The saddle rides on four rail blocks and carries the hanging drive of a tool carousel. Datum is the middle of the blocks, at their tops; x is the travel, y up; heights are along z, level out from the blocks. The blocks are 34 mm wide, centred at x = ±40, y = ±48, with four M4 threads each on a 26 mm square. Between them the saddle clears a fixed cylinder and bracket 50 mm wide and 28 mm high; at one end of travel a 13 mm throttle stands up through it at x = 54. A rod lug, 20 × 40 mm, is screwed under the end at x = -62 by two M6 at x = -52, y = ±12, its top 33 mm high. The cylinder pushes it with 483 N against a fixed stop at the -x end of travel. The drive's plate meets the face at y = -95: M8 at x = ±42, heights 7.5 and 31.5, and 6 mm dowels at x = ±52, height 19.5. A cable bracket meets y = 70: M6 at x = 40, heights 9 and 31. The drive hangs 300 N, 94 mm out from the datum along z, plus 12 N m. Yearly: 600.

The saddle is a bridge: feet on the blocks, an open tunnel for the cylinder. I mill it from 6061 plate, 124 × 165 × 45 mm, and anodise it.

The tunnel is 54 mm wide and leaves a roof 11 mm thick. The drive's moment, 300 × 0.094 + 12 = 40 N m, becomes about 420 N at the far rail. At the tunnel's near wall that bends the roof with 420 × 0.075 = 32 N m, or 13 MPa.

The block seats are 3 mm deep. The lower seat is shifted so that its inner wall rests on the blocks, and the weight hangs on that shoulder. Sixteen M4 screws sit in 16 mm deep counterbores.

At one end a recess 2 mm deeper than the tunnel takes the lug. Its shoulder receives the stop's blow. At the other end a round-ended relief, 26 mm wide, lets the throttle through. The M8 threads are 25 mm deep in the front face, with a dowel hole outside each pair.

The part in FreeCAD (millimetres):

```python
"""Saddle. It bridges the cylinder; the relief clears the front throttle, and the lug's seat takes the stop's blow.

z = 0 is the saddle's underside, 3 mm below the blocks' tops, so each z here is the brief's height plus 3."""

import FreeCAD as App
import Part
from FreeCAD import Vector

RAIL_SPAN = 96
BLOCK_W = 34
BLOCK_SQ = 26
BLOCK_PITCH = 80
SADDLE_L, SADDLE_T, SADDLE_BACK, BLOCK_SINK, SEAT_W, SEAT_H = 124, 45, 70, 16, 36, 3
TUNNEL_W, TUNNEL_H, RELIEF_W, RELIEF_L = 54, 34, 26, 26
PLATE_DOWEL_D = 6
PLATE_DOWEL_L = 30
LUG_T = 20
LUG_SEAT_W = 53
LUG_SEAT_H = 2
LUG_SEAT_R = 6.5
CLEAR = {4: 4.5, 6: 6.6, 8: 9}
PITCH = {4: 0.7, 6: 1, 8: 1.25, 10: 1.25, 12: 1}
THREAD_L = {4: 13, 6: 16, 8: 25}  # blind threads, with the tap's lead
M4_SINK_D = 8
GEARBOX_Y = 80
SLIDE_Y = 175
SADDLE_FRONT = GEARBOX_Y - SLIDE_Y
LUG_X = (LUG_T - SADDLE_L) / 2


def pairs(xs, y):
    return [(x, side * y) for x in xs for side in (-1, 1)]


def square(size, x=0, y=0):
    return [(x + u, y + v) for u, v in pairs((-size / 2, size / 2), size / 2)]


RAIL_YS = (-RAIL_SPAN / 2, RAIL_SPAN / 2)
SEAT_YS = (RAIL_YS[0] - (SEAT_W - BLOCK_W) / 2, RAIL_YS[1])  # the saddle hangs on the master blocks by their seat's inner wall
BLOCKS = pairs((-BLOCK_PITCH / 2, BLOCK_PITCH / 2), RAIL_SPAN / 2)
BLOCK_AT = [hole for block in BLOCKS for hole in square(BLOCK_SQ, *block)]
SADDLE_FRONT_AT = [(x, SADDLE_T / 2 + z) for x, z in pairs((-42, 42), 12)]
SADDLE_DOWEL_AT = [(x, SADDLE_T / 2) for x in (-52, 52)]
LUG_AT = pairs([0], 12)
SADDLE_LUG_AT = [(LUG_X, y) for _, y in LUG_AT]
TIE_PLATE_AT = [(BLOCK_PITCH / 2, 12), (BLOCK_PITCH / 2, 34)]


def counterbore(at, direction, radius, bore_radius, bore_depth, depth):
    """A stepped hole from a point on the face into the part."""
    hole = Part.makeCylinder(radius, depth, at, direction)
    return hole.fuse(Part.makeCylinder(bore_radius, bore_depth, at, direction))


def blind_thread(d, at, direction):
    """A tapped hole, drilled three pitches deeper than its thread."""
    return counterbore(at, direction, round(d - PITCH[d], 1) / 2, d / 2, THREAD_L[d], THREAD_L[d] + 3 * PITCH[d])


saddle = Part.makeBox(SADDLE_L, SADDLE_BACK - SADDLE_FRONT, SADDLE_T, Vector(-SADDLE_L / 2, SADDLE_FRONT, 0))
saddle = saddle.cut(Part.makeBox(SADDLE_L, TUNNEL_W, TUNNEL_H, Vector(-SADDLE_L / 2, -TUNNEL_W / 2, 0)))
for y in SEAT_YS:
    saddle = saddle.cut(Part.makeBox(SADDLE_L, SEAT_W, SEAT_H, Vector(-SADDLE_L / 2, y - SEAT_W / 2, 0)))

lug_seat = Part.makeBox(
    2 * LUG_T, LUG_SEAT_W, TUNNEL_H + LUG_SEAT_H, Vector(-SADDLE_L / 2 - LUG_T, -LUG_SEAT_W / 2, 0)
)
lug_seat = lug_seat.makeFillet(LUG_SEAT_R, [e for e in lug_seat.Edges if e.BoundBox.ZLength > 1])
saddle = saddle.cut(lug_seat)

relief_r = RELIEF_W / 2
relief_end = SADDLE_L / 2 - RELIEF_L
a = Vector(SADDLE_L / 2, -relief_r, 0)
b = Vector(relief_end + relief_r, -relief_r, 0)
c = Vector(relief_end + relief_r, relief_r, 0)
d = Vector(SADDLE_L / 2, relief_r, 0)
relief = Part.Wire([
    Part.LineSegment(a, b).toShape(),
    Part.Arc(b, Vector(relief_end, 0, 0), c).toShape(),
    Part.LineSegment(c, d).toShape(),
    Part.LineSegment(d, a).toShape(),
])
saddle = saddle.cut(Part.Face(relief).extrude(Vector(0, 0, SADDLE_T)))

down, back, front = Vector(0, 0, -1), Vector(0, 1, 0), Vector(0, -1, 0)
holes = [
    counterbore(Vector(x, y, SADDLE_T), down, CLEAR[4] / 2, M4_SINK_D / 2, BLOCK_SINK, SADDLE_T)
    for x, y in BLOCK_AT
]
holes += [Part.makeCylinder(CLEAR[6] / 2, SADDLE_T, Vector(x, y, 0)) for x, y in SADDLE_LUG_AT]
holes += [blind_thread(8, Vector(x, SADDLE_FRONT, z), back) for x, z in SADDLE_FRONT_AT]
holes += [
    counterbore(
        Vector(x, SADDLE_FRONT, z), back,
        PLATE_DOWEL_D / 2 - 0.1, PLATE_DOWEL_D / 2, PLATE_DOWEL_L / 2, PLATE_DOWEL_L / 2 + 1,
    )
    for x, z in SADDLE_DOWEL_AT
]
holes += [blind_thread(6, Vector(x, SADDLE_BACK, z), front) for x, z in TIE_PLATE_AT]
for hole in holes:
    saddle = saddle.cut(hole)

result = saddle.removeSplitter()
Part.show(result)
```
